- Lower plate of a drone's hub: joins four arm hinges and carries electronics and payload. 150 a year.
- Datum: hub centre. Axes H are square to the hub; axes F (x aft) are 28° anticlockwise from H, seen from above.
- H, repeated each quarter turn: hinge axis (202, −182), its M6 nut reached by a socket; hinge block M4 at (136, −166), (158, −147), (187, −162); side wall M3 at x 173.5, y −134, −70, −6, 58, 122, outer face x 178.
- H: circuit board M3 (±54, ±54); M10 aerials (0, ±156).
- F: M4 spacers at 130 radius, 45° to the axes; M4 isolators x −105 and 120, y ±45; beside them, at y ±58.5, safety screws with 5 mm shanks and 13 mm heads hang free; 22 mm grommet (−138, −30); central access under a 112 mm cover, M3 at 50 radius, 90°, 210°, 330°.
- Each hinge pulls outward with 1.23 kN.

The plate must hold four strong outward pulls and still be light, so I rout it from 3 mm phenolic laminate, about half as dense as aluminium. If a hinge block's three screws share 1.23 kN, each bears on 4 × 3 mm: 34 MPa.

The outline is a 360 mm square, 2 mm beyond the walls. A nose at each corner reaches 15 mm past the hinge axis. It leaves 6.5 mm of material round a 17 mm hole for the nut and its socket.

The safety screws hang in 9 mm holes: 2 mm free all round, so they do not bridge the isolators, yet their 13 mm heads cannot pull through. The central opening is 86 mm. A thread cut in thin laminate would strip, so the cover's screws get 4.2 mm holes for pressed-in broaching nuts. These leave 4.9 mm to the opening's edge.

CAD program (build123d, mm):

```python
"""Bottom plate."""

import math
from build123d import *

def sin(degrees):
    return math.sin(math.radians(degrees))


def cos(degrees):
    return math.cos(math.radians(degrees))


def tan(degrees):
    return math.tan(math.radians(degrees))


def polar(radius, count, start=0):
    return [(radius * cos(start + 360 * k / count), radius * sin(start + 360 * k / count)) for k in range(count)]


def pair(u, v):
    return [(u, -v), (u, v)]


def four(u, v):
    return [(u, v), (-u, v), (-u, -v), (u, -v)]


def quartered(points):
    """The points, and their copies at each further quarter turn."""
    return [(p[0] * cos(a) - p[1] * sin(a), p[0] * sin(a) + p[1] * cos(a), *p[2:]) for a in (0, 90, 180, 270) for p in points]


CLEAR = {1.6: 1.9, 2.5: 2.9, 3: 3.4, 4: 4.5, 5: 5.5}
NUT_HOLE = 4.2
HUB_HALF = 180
PLATE_T = 3
HUB_TURN = -28
HINGE_X = 202
HINGE_Y = -182
NOSE_R = 15
BLOCK_SCREWS = [(-66, 16), (-44, 35), (-15, 20)]
WALL_SCREWS = [(173.5, 64 * k - 134) for k in range(5)]
COVER_HOLE_D = 86
COVER_SCREWS = polar(50, 3, 90)
POST_R = 130
POSTS = polar(POST_R, 4, 45)
GROMMET_HOLE = 22
BELLY_GROMMET = (-138, -30)
POWER_SCREWS = four(54, 54)
AERIALS = polar(156, 2, 90)
AERIAL_STUD = 10
ISOLATOR_Y = 45
HUB_BEAMS = (-105, 120)
CATCH_Y = 58.5
CATCH_HOLE = 9
ADD = Mode.ADD
CUT = Mode.SUBTRACT


def across(axis, low, high):
    return {"x": Plane.YZ.offset(low), "y": Plane.XZ.offset(-high), "z": Plane.XY.offset(low)}[axis]


def outline(corners):
    """A face through corners (u, v), or (u, v, radius) where they are rounded."""
    stretches = []
    for before, corner, after in zip([corners[-1], *corners], corners, [*corners[1:], corners[0]]):
        at = Vector(*corner[:2])
        if len(corner) < 3 or not corner[2]:
            stretches.append([at])
            continue
        back, on = (Vector(*before[:2]) - at).normalized(), (Vector(*after[:2]) - at).normalized()
        half, radius = back.get_angle(on) / 2, corner[2]
        stretches.append([at + back * radius / tan(half), at + (back + on).normalized() * (radius / sin(half) - radius), at + on * radius / tan(half)])
    edges = []
    for this, following in zip(stretches, [*stretches[1:], stretches[0]]):
        if len(this) == 3:
            edges.append(Edge.make_three_point_arc(*this))
        if (following[0] - this[-1]).length > 1e-6:
            edges.append(Edge.make_line(this[-1], following[0]))
    return Face(Wire(edges))


def pad(axis, corners, start, end, mode=ADD, at=Location()):
    """An outline, extruded along an axis."""
    with BuildSketch(Plane(at * across(axis, *sorted((start, end))).location)) as sketch:
        add(outline(corners))
    extrude(sketch.sketch, abs(end - start), mode=mode)


def bosses(axis, centres, d, start, end, mode=ADD, at=Location()):
    with BuildSketch(Plane(at * across(axis, *sorted((start, end))).location)) as sketch:
        with Locations(*centres):
            Circle(d / 2)
    extrude(sketch.sketch, abs(end - start), mode=mode)


def holes(axis, centres, d, start, end, at=Location()):
    bosses(axis, centres, d, start, end, CUT, at)


O = [(0, 0)]
HUB_TURNED = Rot(0, 0, HUB_TURN)
NOSE = [(-NOSE_R, -NOSE_R, 11), (NOSE_R, -NOSE_R, NOSE_R), (NOSE_R, 10, NOSE_R)]


def at_hinges(points):
    return quartered([(HINGE_X + p[0], HINGE_Y + p[1], *p[2:]) for p in points])


def hub_plate():
    pad("z", at_hinges([(-NOSE_R, -HUB_HALF - HINGE_Y, 5), *NOSE, (HUB_HALF - HINGE_X, 46, 5)]), 0, PLATE_T, at=HUB_TURNED)
    holes("z", at_hinges(O), 17, 0, PLATE_T, HUB_TURNED)
    holes("z", at_hinges(BLOCK_SCREWS), CLEAR[4], 0, PLATE_T, HUB_TURNED)
    holes("z", quartered(WALL_SCREWS), CLEAR[3], 0, PLATE_T, HUB_TURNED)
    holes("z", POSTS, CLEAR[4], 0, PLATE_T)


with BuildPart() as part:
    hub_plate()
    holes("z", O, COVER_HOLE_D, 0, PLATE_T)
    holes("z", COVER_SCREWS, NUT_HOLE, 0, PLATE_T)
    holes("z", POWER_SCREWS, CLEAR[3], 0, PLATE_T, HUB_TURNED)
    holes("z", [p for x in HUB_BEAMS for p in pair(x, ISOLATOR_Y)], CLEAR[4], 0, PLATE_T)
    holes("z", [p for x in HUB_BEAMS for p in pair(x, CATCH_Y)], CATCH_HOLE, 0, PLATE_T)
    holes("z", [BELLY_GROMMET], GROMMET_HOLE, 0, PLATE_T)
    holes("z", AERIALS, AERIAL_STUD + 0.3, 0, PLATE_T, HUB_TURNED)

result = part.part
```
